This tube supports one side of a patient's thigh in a knee-exercising machine and adjusts to thigh length. The datum is its pivot at the knee end; x runs toward the hip, parallel to the slide.

- Pivot fitting: points 55° below x. Its shoulder is 17 mm from the pivot, followed by a spigot 12.9 mm in diameter and 15 mm long; welded.
- Slide: a 12.7 mm rod, 56 mm below the pivot. Its end moves between x = 62 and 192 mm. The rod's own bend comes as near as x = 261 mm.
- Two threaded bosses on the outer side, at x = 182 mm (a link) and 227 mm (the clamping knob). Each has a pilot 8 mm in diameter and 1.2 mm long, and is welded.
- Load: 335 N between pivot and hip, up to 40 mm off the tube's line, and 108 N down at the link. The hip pivot lies at x = 269 to 399 mm.
- Wiped with disinfectant. 1,200 a year of this hand.

Spigot and rod both suggest a bore near 13 mm, so I use drawn tube of 16 × 1.5 mm. Its wall also keeps the 1.2 mm boss pilots out of the bore.

One 55° bend of 40 mm radius joins fitting and slide. It ends at x = 60 mm, just before the rod's innermost position at 62 mm. The tube stops at 240 mm, clear of the rod's bend.

The 335 N force at 40 mm makes 13.4 N m. The link adds up to 108 × 182 × 217 / 399 = 10.7 N m. Even if both peaks fell at one place, 24 N m on a section modulus of 227 mm³ would give 106 MPa. S355 leaves a wide margin for someone leaning on it. The boss holes, 8.1 mm, are in the side wall, near the neutral axis of this bending.

Welding the bosses draws the bore in. After welding, the last 80 mm are therefore reamed to 13.1 mm, which covers both bosses, with a lead-in widening to 14.3 mm at the mouth. Chrome protects the outside.

CAD program (FreeCAD, mm):

```python
"""Near thigh tube."""

import FreeCAD as App
import Part
from FreeCAD import Vector
from math import cos, degrees, radians, sin, tan

TUBE_D = 16
TUBE_WALL = 1.5
THIGH_DROP, THIGH_BEND, THIGH_R, THIGH_END, THIGH_LINK, THIGH_KNOB = 56, 55, 40, 240, 182, 227
CLEVIS_L = 17
BOSS_PILOT = 8
SLIDE_BORE = 13.1
SLIDE_MOUTH = 14.3
THIGH_REAM = 80
THIGH_PATH = [(CLEVIS_L * cos(radians(THIGH_BEND)), 0, -CLEVIS_L * sin(radians(THIGH_BEND))),
              (THIGH_DROP / tan(radians(THIGH_BEND)), 0, -THIGH_DROP), (THIGH_END, 0, -THIGH_DROP)]


def aim(at, way):
    """A place whose z points along way."""
    return App.Placement(Vector(*at), App.Rotation(Vector(0, 0, 1), Vector(*way)))


def lathe(points):
    """A half section for revolving about z."""
    corners = [Vector(x, 0, z) for x, z in points]
    return Part.Face(Part.makePolygon(corners + corners[:1]))


def disc(at, way, r):
    return Part.Face(Part.Wire(Part.Circle(at, way, r).toShape()))


def bent(path, radius, d, wall=0.0):
    """Rod or tube along the corners of path."""
    p = [Vector(*v) for v in path]
    section = disc(p[0], p[1] - p[0], d / 2)
    if wall:
        section = section.cut(disc(p[0], p[1] - p[0], d / 2 - wall)).Faces[0]
    pieces, last = [], p[0]
    for a, b, c in zip(p, p[1:], p[2:]):
        u, v = (b - a).normalize(), (c - b).normalize()
        angle = u.getAngle(v)
        cut = radius * tan(angle / 2)
        start = b - u * cut
        pieces.append(section.extrude(start - last))
        section = section.translated(start - last)
        axis = u.cross(v).normalize()
        centre = start + axis.cross(u) * radius
        pieces.append(section.revolve(centre, axis, degrees(angle)))
        section = section.rotated(centre, axis, degrees(angle))
        last = b + v * cut
    pieces.append(section.extrude(p[-1] - last))
    return pieces[0].multiFuse(pieces[1:]).removeSplitter()


def turned(profile):
    return lathe(profile).revolve(Vector(0, 0, 0), Vector(0, 0, 1), 360)


def slide_bore(mouth, way, depth):
    """The reamed length of a slide, with its lead-in."""
    r, lead = SLIDE_BORE / 2, (SLIDE_MOUTH - SLIDE_BORE) / 2
    bore = turned([(0, 0), (r + lead, 0), (r, lead), (r, depth), (0, depth)])
    return bore.transformed(aim(mouth, way).toMatrix())


side = -1

part = bent(THIGH_PATH, THIGH_R, TUBE_D, TUBE_WALL)
for x in (THIGH_LINK, THIGH_KNOB):
    part = part.cut(Part.makeCylinder((BOSS_PILOT + 0.1) / 2, TUBE_D, Vector(x, 0, -THIGH_DROP), Vector(0, side, 0)))
part = part.cut(slide_bore(THIGH_PATH[-1], (-1, 0, 0), THIGH_REAM))

result = part.removeSplitter()
Part.show(result)
```
